Job: cover the open cable channel on the outer side of a robot's lower arm, so that dust stays out and nobody snags the conduit.

Take z along the arm from the shoulder axis and y outwards. The arm's outer face runs straight from (z −140, y 222) towards (266, 291), then towards (720, 191), with the crown between them rounded to 400 mm radius. The face is about 200 mm wide at z = 112 and 158 mm at z = 522, and its long edges are rounded 6 mm. Pairs of M5 threads stand square to the face at z = 124, 350 and 508, at ±76, ±70 and ±62 mm from the middle.

The channel is 96 mm wide at the face and runs from z = 40 to 590. Behind it, under lips 14 mm thick, the arm is hollow: about 172 mm wide and 105 mm deep from the face at z = 220, and 150 by 82 mm at z = 420.

A 36 mm conduit lies in the channel, held by clamps 66 mm wide and 22 mm long at z = 165 and 478. Outside the clamps it rises out of the arm. The arm swings at 70°/s; the cover carries no load. Fitters handle it. 150 a year.

With no load to carry, low weight on a moving arm decides the material: 2 mm aluminium 5052-H32. The blank is laser cut and rolled to 400 mm inside radius, so it lies on the crown and on both flats.

It runs from z = 112 to 522 and narrows from 180 to 142 mm, which keeps its edges inside the arm's rounded ones.

The conduit rises out beyond both clamps, so each end has a round-bottomed notch 92 mm wide, reaching in to z = 200 and z = 442. A clamp has at least 7 mm of room at each side, and its screws can be reached with the cover on. The legs beside the notches still hold the end screws.

The cover alone doesn't keep dust out: each notch leaves the channel open round the conduit, and the channel runs on past both ends. So two plugs of soft closed-cell foam, 30 mm thick, are ordered with it and stand under it at z = 220 and 420. Each is cut to the arm's hollow, 5 mm oversize all round: 182 by 115 mm and 160 by 92 mm, narrowed to 106 mm between the lips. A 34 mm hole for the conduit, its middle about 34 mm below the arm's face, is slit to the outer edge. The plugs go in edgeways through the channel before the conduit, which is then pressed in through the slits, and the cover holds them shut. The program builds the sheet alone. They keep dust out only from z = 205 to 435. Beyond them the channel stays open, because the conduit rises out there, and the need is missed: dust in both ends has to be vacuumed out at each service. A sheet can't close round a conduit that bends there with every swing, so the lead engineer has to choose: accept that cleaning, or have the conduit led out of the arm another way.

Six 5.5 mm holes are cut square to the face they lie on. The outline's edges are broken 0.2 mm for the fitters' hands. Powder coat finishes it.

CAD program (FreeCAD, mm):

```python
"""Arm cover. Two foam plugs, ordered with it, stand under it at z = 220 and 420."""

import math
import FreeCAD as App
import Part
from FreeCAD import Vector

CLEARANCE = {3: 3.4, 4: 4.5, 5: 5.5, 6: 6.6, 8: 9, 10: 11, 12: 13.5}
SHEET_BREAK = 0.2
SHEET = 2
ARM_BACK, BACK_RADIUS = [(-140, 222), (266, 291), (720, 191)], 400  # z, y of the outer face
CHANNEL_HALF = 48
COVER_Z, COVER_HALF, COVER_NOTCHES = (112, 522), (90, 71), (200, 442)
COVER_SCREWS = [(124, 76), (350, 70), (508, 62)]  # z, half spacing


def outline(points):
    """A polygon; a third number rounds that corner."""
    corners = [Vector(p[0], p[1], 0) for p in points]
    edges, ends = [], []
    for k, p in enumerate(points):
        corner = start = end = corners[k]
        if len(p) > 2 and p[2]:
            u = (corners[k - 1] - corner).normalize()
            v = (corners[(k + 1) % len(corners)] - corner).normalize()
            half = u.getAngle(v) / 2
            start = corner + u * (p[2] / math.tan(half))
            end = corner + v * (p[2] / math.tan(half))
            middle = corner + (u + v).normalize() * (p[2] / math.sin(half) - p[2])
            edges.append(Part.Arc(start, middle, end).toShape())
        ends.append((start, end))
    for k in range(len(ends)):
        edges.append(Part.LineSegment(ends[k - 1][1], ends[k][0]).toShape())
    return Part.Face(Part.Wire(Part.sortEdges(edges)[0]))


def slot(a, b, width):
    a, b = Vector(a[0], a[1], 0), Vector(b[0], b[1], 0)
    d = (b - a).normalize() * (width / 2)
    n = Vector(-d.y, d.x, 0)
    sides = [
        Part.LineSegment(a - n, b - n),
        Part.Arc(b - n, b + d, b + n),
        Part.LineSegment(b + n, a + n),
        Part.Arc(a + n, a - d, a - n),
    ]
    return Part.Face(Part.Wire([side.toShape() for side in sides]))


def prism(face, z0, z1, rotation):
    solid = face.extrude(Vector(0, 0, z1 - z0))
    solid.Placement = App.Placement(rotation.multVec(Vector(0, 0, z0)), rotation)
    return solid


def bent(path, thickness, radius):
    """The section of a strip that follows the path with its metal on the left; radius: inside each bend."""
    points, left, right = [Vector(p[0], p[1], 0) for p in path], [], []
    for k, p in enumerate(points):
        u, v = [(b - a).normalize() for a, b in (points[max(k - 1, 0):][:2], points[min(k, len(points) - 2):][:2])]
        q = p + Vector(-u.y - v.y, u.x + v.x, 0) * (thickness / (1 + u.dot(v)))
        turn = u.cross(v).z
        right.append((p.x, p.y, radius + thickness * (turn > 0) if abs(turn) > 1e-6 else 0))
        left.append((q.x, q.y, radius + thickness * (turn < 0) if abs(turn) > 1e-6 else 0))
    return outline(right + left[::-1])


def edges_between(part, first, second):
    """The edges of the part that lie on the skins of both bodies."""
    skins = [body.Shells[0] for body in (first, second)]
    edges = []
    for e in part.Edges:
        middle = Part.Vertex(e.valueAt((e.FirstParameter + e.LastParameter) / 2))
        if all(middle.distToShape(skin)[0] < 0.01 for skin in skins):
            edges.append(e)
    return edges


ALONG_ARM = App.Rotation(Vector(0, 1, 0), -90)  # its x is the arm's z, its y the arm's y
SQUARE_TO_ARM = App.Rotation(Vector(1, 1, 1), -120)  # its x is the arm's z, its y the arm's x


def back_y(z):
    (z0, y0), (z1, y1) = ARM_BACK[:2] if z < ARM_BACK[1][0] else ARM_BACK[1:]
    return y0 + (y1 - y0) * (z - z0) / (z1 - z0)


def cover_blank():
    """The arm cover seen square to the arm, as (z, x), through the full depth."""
    (z0, z1), (wide, narrow), notch = COVER_Z, COVER_HALF, CHANNEL_HALF - 2
    blank = prism(outline([(z0, -wide, 6), (z1, -narrow, 6), (z1, narrow, 6), (z0, wide, 6)]), 150, 330, SQUARE_TO_ARM)
    for a, b in [(z0 - 50, COVER_NOTCHES[0] - notch), (COVER_NOTCHES[1] + notch, z1 + 50)]:
        blank = blank.cut(prism(slot((a, 0), (b, 0), 2 * notch), 140, 340, SQUARE_TO_ARM))
    return blank


strip = prism(bent(ARM_BACK, SHEET, BACK_RADIUS), -100, 100, ALONG_ARM)
trim = cover_blank()
cover = strip.common(trim).Solids[0]
cover = cover.makeChamfer(SHEET_BREAK, edges_between(cover, strip, trim))
for z, half in COVER_SCREWS:
    normal = Vector(0, 1, back_y(z) - back_y(z + 1)).normalize()
    for x in (half, -half):
        cover = cover.cut(Part.makeCylinder(CLEARANCE[5] / 2, SHEET + 2, Vector(x, back_y(z), z) - normal, normal))

result = cover
Part.show(result)
```
